A servo's second gear takes its drive low down and must pass it on high up, round a fixed tower that stands on its own axis. Heights are in mm above the deck.

- Tower: 5.8 across, to 3.9, with a 0.2 shim on top.
- Driving pinion: 12 teeth, module 0.3, 20 deg, shift +0.5, axis 7.95 away, face 0.1 to 1.5. Ratio 41 : 12.
- To be driven: a pinion on this axis, whose 12 stub teeth (module 0.3, 20 deg, shift +0.5, turned to 3.92 across) reach from 4.1 to 6.3.
- On the driving pinion's axis: a wheel 12.9 across, up to 0.1; a pinion 5.5 across, 1.8 to 6.6; a wheel 12.6 across from 6.6.
- Side walls 6.6 from the axis. Inside each, starting 3 beyond the axis on the side away from the driving pinion, a lip 5.75 out, up to 0.8.
- 0.24 N m at stall, 1,480 rpm, greased.
- 1,500 a year.

The tower blocks a plain wheel on a long pinion, so the wheel becomes a hat: a toothed brim low down, a hollow crown over the tower, and a roof that holds the next pinion.

The brim has 41 teeth and is 1.1 mm thick, from 0.4 to 1.5 mm, which keeps it 0.3 mm above the wheel below. Its tooth force is 240 / 6.15 = 39 N. The 12.6 mm tip clears the side walls by 0.3 mm, and the corners of the lips, √(3² + 5.75²) = 6.49 mm from the axis, by 0.19 mm.

The crown is 7.4 mm outside and 6.4 mm inside. That gives 0.3 mm round the tower and a 0.5 mm wall, which sees only about 7 MPa of shear at stall. The roof is 2.2 mm thick, the full length of the stub, and its broached hole follows the stub's teeth, so that the flanks carry the torque.

One bar of stainless 420 gives it all: turned, hollowed in a second chucking, broached, hobbed and hardened to 55 HRC.

The part in CadQuery (millimetres):

```python
"""Hat wheel. The second wheel: its hollow crown covers the tower and lifts its pinion to the third wheel.

z = 0 is the brim's underside, 0.4 above the deck.
"""

import math
import cadquery as cq

lead_in = 0.3
shift = 0.5
pressure_angle = 20
backlash = 0.02


class Gear:
    def __init__(self, module, teeth, shift, tip_d, backlash=backlash):
        self.module, self.teeth, self.shift = module, teeth, shift
        self.tip_d, self.backlash = tip_d, backlash


fine_pinion = Gear(0.3, 12, shift, 4.45)
fine_wheel = Gear(0.3, 41, -shift, 12.6)
hat_wheel_z = (0.4, 1.5)
hat_d, hat_top, hat_room_d, hat_room_top = 7.4, 6.3, 6.4, 4.1
stub_minor_d, stub_major_d = 3.2, 3.9


def polar(r, angle):
    return r * math.cos(angle), r * math.sin(angle)


def span(levels):
    return levels[1] - levels[0]


def flank(gear, tip_d):
    """Radius and half the tooth's angle at five points of the involute, from the base circle out."""
    alpha, pitch_r = math.radians(pressure_angle), gear.module * gear.teeth / 2
    base_r = pitch_r * math.cos(alpha)
    thickness = gear.module * (math.pi / 2 + 2 * gear.shift * math.tan(alpha)) - gear.backlash
    at_base = thickness / (2 * pitch_r) + math.tan(alpha) - alpha
    rolls = [math.sqrt(((tip_d / 2 / base_r) ** 2 - 1) * k / 4) for k in range(5)]
    return [(base_r * math.hypot(1, t), at_base - t + math.atan(t)) for t in rolls]


def root_d(gear):
    return gear.module * (gear.teeth - 2.5 + 2 * gear.shift)


def gear_outline(gear, tip_d=None):
    """Involute teeth with round roots; the first tooth points along +x."""
    tip_d, pitch = tip_d or gear.tip_d, 2 * math.pi / gear.teeth
    side = flank(gear, tip_d)
    base_r, base_half = side[0]
    outline = cq.Workplane("XY").moveTo(*polar(base_r, -base_half))
    for k in range(gear.teeth):
        middle = k * pitch
        rising = [polar(r, middle - half) for r, half in side]
        falling = [polar(r, middle + half) for r, half in reversed(side)]
        outline = (
            outline.spline(rising[1:], includeCurrent=True)
            .threePointArc(polar(tip_d / 2, middle), falling[0])
            .spline(falling[1:], includeCurrent=True)
            .threePointArc(polar(root_d(gear) / 2, middle + pitch / 2), polar(base_r, middle + pitch - base_half))
        )
    return outline.close()


def stub_hole(gear, depth):
    """The broached hole that takes a pinion's stub teeth."""
    teeth = gear_outline(gear, stub_major_d).extrude(depth)
    return teeth.union(cq.Workplane("XY").circle(stub_minor_d / 2).extrude(depth))


hat = cq.Workplane("XY").circle(hat_d / 2).extrude(hat_top - hat_wheel_z[0]).edges(">Z").chamfer(lead_in)
room = cq.Workplane("XY").circle(hat_room_d / 2).extrude(hat_room_top - hat_wheel_z[0])

result = (
    gear_outline(fine_wheel)
    .extrude(span(hat_wheel_z))
    .union(hat)
    .cut(room)
    .cut(stub_hole(fine_pinion, hat_top))
)
```
